Design the side member of a robot's end axle. One stands on each side, with its inner face 36.5 mm from the centre plane. Positions are (along, up) from the axle, with along toward the robot's middle.

- Cross bar, inside: 8 mm thick, centred at 76.25, with M4 threads at ±13 up and 3 mm dowels at ±6.5 up.
- Wheel frame, outside: three hexagonal M3 posts at (-8, ±19) and (41, 0).
- Instrument housing, inside: M3 at (1, 19) and (38.5, 12).
- Two cross ties, inside: M3 at (1, -19) and (38.5, -12).

A landing puts 150 N upward on a tyre whose middle is 84.25 mm from the centre plane. The housing's nose begins 15 mm beyond the axle, and nothing may hang more than 40 mm below it. Surroundings are damp concrete. Yearly need: 20.

Everything bolts to two parallel faces, so this is a flat plate: 2.5 mm 6061-T6, laser-cut and left bright.

The landing load bends it in its own plane by 150 N × 72 mm = 10.8 N m at the bar's edge. Over 36 mm of depth that is 20 MPa. The load also tries to splay the plate, by 150 N × 46.5 mm = 7.0 N m. Housing above and ties below resist this as a pair 38 mm apart, with about 184 N each, so the sheet needn't be thick.

At 36 mm the plate would miss the posts at ±19 mm. Ears widen it to 48 mm there and leave 3.3 mm outside each hole. They end 14 mm beyond the axle, 1 mm short of the housing's nose.

The hole pattern is the same above and below the axle, so one piece serves both sides when turned over. Dowel holes are 3.1 mm, and the M4 holes clear their screws.

The model, in build123d:

```python
"""End arm."""

import math
from build123d import *

LINK = 125  # axle to yaw axis
CLEAR = {2: 2.2, 2.5: 2.9, 3: 3.4, 4: 4.3}
DOWEL_SLIP = 3.1
SHEET = 2.5
SERVO_TAIL = 44.75
HORN_PCD = 22
PILOT_D = 8
YOKE_H = 36
YOKE_JOINT = SERVO_TAIL  # yaw axis to the face where the two yokes meet
YOKE_DEPTH = LINK - YOKE_JOINT  # axle to that face
BAR_T = 8
BAR_END_HOLES = (-13, 13)
BAR_END_DOWELS = (-6.5, 6.5)
ARM_L = YOKE_DEPTH + 2
SLOT_W = PILOT_D + 0.4
EAR_H, EAR_TIP, EAR_R = 48, 14, 5
POSTS = [(-19, -8), (19, -8), (0, 41)]  # across the arm, along it toward the base
SADDLE_BOLTS = [(1, 19), (38.5, 12)]  # clear of the wheel servo; the axle ties lie as far below the axle
HIGH = (Align.CENTER, Align.CENTER, Align.MAX)


def ring(count, pcd, start=0):
    """Points on a pitch circle."""
    turns = [math.radians(start + 360 * k / count) for k in range(count)]
    return [(pcd / 2 * math.cos(t), pcd / 2 * math.sin(t)) for t in turns]


HORN_BOLTS = ring(8, HORN_PCD, -45)[:7]  # the yoke's slot lies over the eighth, toward -y
FITTED_BOLTS = HORN_BOLTS[1::4]  # opposite each other, across the slot
PLAIN_BOLTS = [at for at in HORN_BOLTS if at not in FITTED_BOLTS]


def facing(point, way):
    """A place at the point whose z axis points that way."""
    return Location(Plane(origin=point, z_dir=way))


def drill(points, way, d, depth, mode=Mode.SUBTRACT):
    """Holes that enter at the points, in a face that looks that way; with Mode.ADD, bosses under that face."""
    with Locations(*[facing(p, way) for p in points]):
        Cylinder(d / 2, depth, align=HIGH, mode=mode)


def level(spots, z):
    return [(x, y, z) for x, y in spots]


def yoke_arm(length, ears=False, horn=True, holes=()):
    """An arm as cut: the joint's axis at the origin, its root toward +x. Holes are (along, across, diameter)."""
    half, ear = YOKE_H / 2, EAR_H / 2
    with BuildSketch() as arm:
        if ears:
            Polygon((-EAR_TIP, -ear), (0, -ear), (half, -half), (length, -half), (length, half), (half, half), (0, ear), (-EAR_TIP, ear), align=None)
            fillet(arm.vertices().filter_by(lambda v: v.X < length - 1), EAR_R)
            with Locations(*[(along, across) for across, along in POSTS]):
                Circle(CLEAR[3] / 2, mode=Mode.SUBTRACT)
        else:
            Circle(half)
            Rectangle(length, YOKE_H, align=(Align.MIN, Align.CENTER))
        if horn:
            with Locations((-half, 0)):
                SlotCenterToCenter(YOKE_H, SLOT_W, mode=Mode.SUBTRACT)
            fillet(arm.vertices().filter_by(lambda v: v.X < -1 and abs(v.Y) < SLOT_W), 1.5)
            with Locations(*[(along, across) for across, along in PLAIN_BOLTS]):
                Circle(CLEAR[2.5] / 2, mode=Mode.SUBTRACT)
        for along, across, d in holes:
            with Locations((along, across)):
                Circle(d / 2, mode=Mode.SUBTRACT)
    return arm.sketch


ARM_DOWELS = [(YOKE_DEPTH - BAR_T / 2, z) for z in BAR_END_DOWELS]


def axle_arm_outline(holes=(), **kind):
    """A flat arm whose root is screwed to the end of a bar."""
    with BuildSketch() as arm:
        add(yoke_arm(ARM_L, holes=[*holes, *[(YOKE_DEPTH - BAR_T / 2, z, CLEAR[4]) for z in BAR_END_HOLES]], **kind))
        fillet(arm.vertices().group_by(Axis.X)[-1], 2)
    return arm.sketch


END_ARM = dict(ears=True, horn=False, holes=[(y, s * z, CLEAR[3]) for y, z in SADDLE_BOLTS for s in (-1, 1)])


def axle_arm(**kind):
    with BuildPart() as part:
        extrude(axle_arm_outline(**kind), SHEET)
        drill(level(ARM_DOWELS, SHEET), (0, 0, 1), DOWEL_SLIP, SHEET)
    return part.part


result = axle_arm(**END_ARM)
```
